Closure for the open end of a gripper's air cylinder, which also carries the piston's lower stop. Heights are from the body's base.
- Bore: 11 mm up to 2.6, then a shoulder coned at 30° to the axis, and 10.6 mm from 2.95 up
- Held from below by a DIN 472 ring, whose upper face is at 1.7
- Seal: O-ring 8.5 × 1, against the 10.6 mm bore
- Stop: a rubber washer 7 mm across and 2 thick, to be held captive with its top at 6.75; an 8 mm piston end lands on it
- A 1.5 mm air duct enters the side of the bore at 6 and must stay open
- 8 bar from above, plus blows of about 100 N
- Comes out for service; must not corrode; every gram counts
- Yearly need: 1,200

The load is 0.8 × 88 = 71 N from the air plus the blow, all of it passed to the retaining ring. A flange of 10.84 mm, 0.8 thick, sits between the ring and the bore's shoulder with about 0.2 mm to spare.

Above it a land of 10.52 mm fits the bore with 0.08 mm of play. Its groove, 9 mm across and 1.3 wide, squeezes the O-ring by nearly a fifth. The land ends at 5.2 from the base, below the air duct.

From there only a 9 mm cup continues, so air can spread through the 0.8 mm gap round it. The cup is bored to 6.8 mm, which grips the 7 mm washer, and 1.2 deep, which leaves 0.8 mm of rubber standing proud for the piston.

Turned from 6061 and anodised against corrosion, it weighs about 0.8 g; brass would weigh three times that.

The plug has nothing to pull on, so for service air pushes it out. Shut off the air and vent both sides of the piston first: a holding valve can keep pressure above it, and the piston then presses on the plug. Take out the ring and hold a cloth over the mouth; then raise the pressure at the duct slowly from zero. At 2 bar it already pushes with 18 N, and full pressure would shoot the plug out.

The model, in build123d:

```python
"""Bore plug. Flange, sealed land and a cup for the lower bumper; z = 0 is the underside of the flange, 1.7 above the body's base"""

from build123d import *

BORE_TOP = 23
ENTRY_D = 10.6
PLUG_SEAT = 11
RING_Z = 0.7
LEAD, SMALL_LEAD = 0.3, 0.2  # chamfers of the land and the cup
STROKE = 2.75  # closes the jaws to 3 degrees past parallel
PISTON_H = 4
PISTON_NECK_H = 3
SPIGOT_H = 4.5
PLUG_PLAY = 0.08
FLANGE_H, PLUG_H = 0.8, 3.5
PLUG_GROOVE_D, PLUG_GROOVE_W, PLUG_LAND = 9, 1.3, 0.8
BUMPER_T = 2
CUP_D, CUP_BORE, CUP_DEPTH = 9, 6.8, 1.2  # on the plug, for the lower bumper
RING_T = 1
PISTON_LENGTH = SPIGOT_H + PISTON_H + PISTON_NECK_H
PISTON_TOP = BORE_TOP - BUMPER_T
PISTON_Z = PISTON_TOP - PISTON_LENGTH
PLUG_Z = RING_Z + RING_T
PLUG_GROOVE_Z = PLUG_H - PLUG_LAND - PLUG_GROOVE_W
CUP_FLOOR = PISTON_Z - STROKE - BUMPER_T
PLUG_LENGTH = CUP_FLOOR + CUP_DEPTH - PLUG_Z

flange, land = (PLUG_SEAT - 2 * PLUG_PLAY) / 2, (ENTRY_D - PLUG_PLAY) / 2
with BuildPart() as plug:
    with BuildSketch(Plane.XZ):
        Polygon(
            (0, 0), (flange, 0), (flange, FLANGE_H), (land, FLANGE_H),
            (land, PLUG_GROOVE_Z), (PLUG_GROOVE_D / 2, PLUG_GROOVE_Z),
            (PLUG_GROOVE_D / 2, PLUG_GROOVE_Z + PLUG_GROOVE_W), (land, PLUG_GROOVE_Z + PLUG_GROOVE_W),
            (land, PLUG_H - LEAD), (land - LEAD, PLUG_H), (CUP_D / 2, PLUG_H),
            (CUP_D / 2, PLUG_LENGTH - SMALL_LEAD), (CUP_D / 2 - SMALL_LEAD, PLUG_LENGTH),
            (CUP_BORE / 2 + LEAD, PLUG_LENGTH), (CUP_BORE / 2, PLUG_LENGTH - LEAD),
            (CUP_BORE / 2, PLUG_LENGTH - CUP_DEPTH), (0, PLUG_LENGTH - CUP_DEPTH), align=None)
    revolve(axis=Axis.Z)

result = plug.part
```
